Grit in the tank would block a sprayer's 0.7 mm orifices, so a mesh thimble stands in the suction line, and the crew unscrews its bowl from below to rinse it. This is the bowl. From the head's lower face, the head offers a 14.2 mm sealing bore 2 mm deep, then an M14 x 1 thread up to 8 mm, and a chamber that ends at 10 mm. The thimble is 6 mm across and hangs 38.5 mm down from the chamber's top. Its spigot, 2.94 mm thick and 4 mm long, must enter a 3 mm hole there, countersunk to 5 mm, while the bowl is being turned, and the thimble should come out with the bowl. The seal is an O-ring, 11.5 x 1.5. There is 13 mm of free radius. It handles pesticide and light suction. 200 a year.

Everything here is round, so it is turned from acetal bar, which the pesticide doesn't attack.

The thimble's length sets the depth. It reaches 28.5 mm below the face; I leave 0.5 mm of play and a 3 mm floor, which makes 32 mm. The bottom 6 mm of the bore closes in to 6.1 mm, with a cone above it, and holds the thimble upright, so its spigot arrives near the centre and the mesh comes away with the bowl. The seat's 0.1 mm of clearance, over the 5.5 mm that it holds, lets the spigot's tip lean 0.7 mm; the tip then reaches at most 2.2 mm from the axis, and the countersink, 2.5 mm in radius, guides it in. Above this seat the bore is 9 mm, which leaves 1.5 mm all round for the liquid.

The outside is 18 mm, enough for fingers and for a shoulder against the head. The O-ring's groove is 11.8 mm across. In the 14.2 mm bore that leaves 1.2 mm for a 1.5 mm cord, a squeeze of a fifth. The wall inside the groove is 1.4 mm, the thinnest in the part.

The part in CadQuery (millimetres):

```python
"""Strainer bowl. z = 0 is the shoulder that meets the strainer's head."""

import math
import cadquery as cq

BOWL_D = 18
BOWL_H = 32
BOWL_THREAD = 14  # M14 x 1
BOWL_NECK = 8
BOWL_BORE = 9
BOWL_FLOOR = 3
BOWL_GROOVE = (11.8, 2)
MESH_SEAT = (6.1, 6)  # in the bowl's floor: it keeps the mesh upright


def tan(degrees):
    return math.tan(math.radians(degrees))


def turned(profile):
    """A round piece about z from its half section of (radius, z)."""
    return cq.Workplane("XZ").polyline(profile).close().revolve(360, (0, 0), (0, 1))


r, thread, groove, seat, floor = BOWL_D / 2, BOWL_THREAD / 2, BOWL_GROOVE[0] / 2, MESH_SEAT[0] / 2, BOWL_FLOOR - BOWL_H
funnel = (BOWL_BORE / 2 - seat) / tan(59)

result = turned([
    (0, -BOWL_H),
    (r - 2, -BOWL_H),
    (r, 2 - BOWL_H),
    (r, 0),
    (groove, 0),
    (groove, BOWL_GROOVE[1]),
    (thread, BOWL_GROOVE[1]),
    (thread, BOWL_NECK - 1.7),
    (thread - 0.7, BOWL_NECK - 1),
    (BOWL_BORE / 2, BOWL_NECK - 1),
    (BOWL_BORE / 2, floor + MESH_SEAT[1] + funnel),
    (seat, floor + MESH_SEAT[1]),
    (seat, floor),
    (0, floor),
])
```
